A 100 g battery is strapped on top of a small quadcopter. The plate under it ties the standoffs together. Datum: body centre, x right, y aft, in mm.

- Eight standoffs end under the plate, each with an M2 screw from above, head 3.5 across and 1.3 high: (±10.15, -36.3), (±10.15, ±19.7) and (±9.6, 36.3).
- The battery loads it with 10 N in hard turns, at worst midway between standoffs.
- The battery's lead, 6 wide, drops through at the middle of the tail.
- A camera tilts up under the nose. At 40° its top crosses the plate's underside at y = -41.8, so the plate must end behind that.
- Flown over wet grass, and often landed upside down.
- The frame is sold on price and has a tight mass limit; 100 plates a year.

The longest span is the 39.4 mm between the standoffs at y = ±19.7. Ten newtons in the middle make 98.5 N mm. A strip 21.6 mm wide and 2 mm thick sees 98.5 / 14.4 = 7 MPa and sags little more than 0.1 mm, so cheap phenolic laminate is enough, routed from sheet.

At that width the edge lies 10.8 mm from the centre line. Six of the eight 2.2 mm screw holes would break through it, and the tail pair would leave only 0.1 mm. Each standoff therefore gets a round ear, which leaves at least 1.1 mm round the hole and seats the whole screw head. Ears weigh about half a gram less than a strip that is 24.7 mm wide all along.

The tail notch is 7.2 mm wide and 4 mm deep for the lead, with 1 mm corner radii that a small cutter can reach. The nose ends in a narrow lip at y = -40.4, clear of the tilted camera.

On the bare laminate the battery would lie on the screw heads. They stand 1.3 mm proud right under it, and a landing upside down can drive them into its soft lithium cells, which may then catch fire. The plate therefore carries a pad: firm closed-cell foam, 3 mm thick, 15 mm wide and 60 mm long, glued along the middle between the two rows of heads. It stands 1.7 mm above them and weighs about half a gram. Strap and landing squash it: 90 N on its 900 mm² is 0.1 N/mm², which takes about a quarter off the thickness of firm foam and still leaves the battery almost 1 mm clear.

CAD program (build123d, mm):

```python
"""Top plate."""

from build123d import *

TOP_T = 2  # the laminate alone; a foam pad, 15 x 60 and 3 thick, is glued on top, centred on the origin
SCREW_HOLE = 2.2  # M2 clearance (ISO 273 fine)
POST_X, TAIL_POST_X = 10.15, 9.6
ROOT_POST_Y, END_POST_Y = 19.7, 36.3
BLEND_R = 2
EAR_R = 2.2
WAIST_X = 10.8
NOSE_Y = -END_POST_Y - EAR_R
LIP_Y, LIP_X, LIP_ROOT_X, LIP_R = -40.4, 4.5, 6, 2
TAIL_EAR_R, TAIL_Y = 2.3, 36.7
NOTCH_W, NOTCH_DEPTH, NOTCH_R = 7.2, 4, 1  # for the battery lead


def both_sides(*spots):
    return [(side * x, y) for x, y in spots for side in (-1, 1)]


NOSE_POSTS = both_sides((POST_X, -END_POST_Y))
ROOT_POSTS = both_sides((POST_X, -ROOT_POST_Y), (POST_X, ROOT_POST_Y))
TAIL_POSTS = both_sides((TAIL_POST_X, END_POST_Y))


def rounded_outline(corners):
    """A face through corners (x, y) or (x, y, radius)."""
    with BuildSketch() as outline:
        with BuildLine():
            Polyline([c[:2] for c in corners], close=True)
        make_face()
        for x, y, radius in (c for c in corners if len(c) == 3):
            fillet(outline.vertices().sort_by_distance((x, y, 0))[0], radius)
    return outline.sketch


def mirrored(half):
    """The corners of a symmetric outline from those of its right half, nose to tail."""
    return half + [(-x, *rest) for x, *rest in reversed(half)]


LIP_CORNERS = [(LIP_X, LIP_Y, LIP_R), (LIP_ROOT_X, NOSE_Y, LIP_R)]
TOP_HOLES = {SCREW_HOLE: NOSE_POSTS + ROOT_POSTS + TAIL_POSTS}


def top_outline():
    """A strip with a lip at the nose, an ear at each standoff and a notch at the tail."""
    strip = mirrored([
        *LIP_CORNERS, (POST_X, NOSE_Y), (WAIST_X, -END_POST_Y), (WAIST_X, TAIL_Y),
        (NOTCH_W / 2, TAIL_Y), (NOTCH_W / 2, TAIL_Y - NOTCH_DEPTH, NOTCH_R)])
    with BuildSketch() as outline:
        add(rounded_outline(strip))
        with Locations(NOSE_POSTS + ROOT_POSTS):
            Circle(EAR_R)
        with Locations(TAIL_POSTS):
            Circle(TAIL_EAR_R)
        on_sides = [v for v in outline.vertices() if round(abs(v.X), 3) == WAIST_X]
        on_tail = [v for v in outline.vertices() if round(v.Y, 3) == TAIL_Y and abs(v.X) > NOTCH_W / 2 + NOTCH_R]
        fillet(on_sides + on_tail, BLEND_R)
    return outline.sketch


outline = top_outline()
thickness = TOP_T
holes = TOP_HOLES
window = None

with BuildPart() as plate:
    extrude(outline, thickness, dir=(0, 0, 1))
    if window:
        extrude(window, thickness, dir=(0, 0, 1), mode=Mode.SUBTRACT)
    for d, spots in holes.items():
        with Locations([(x, y, thickness) for x, y in spots]):
            Hole(d / 2)

result = plate.part
```
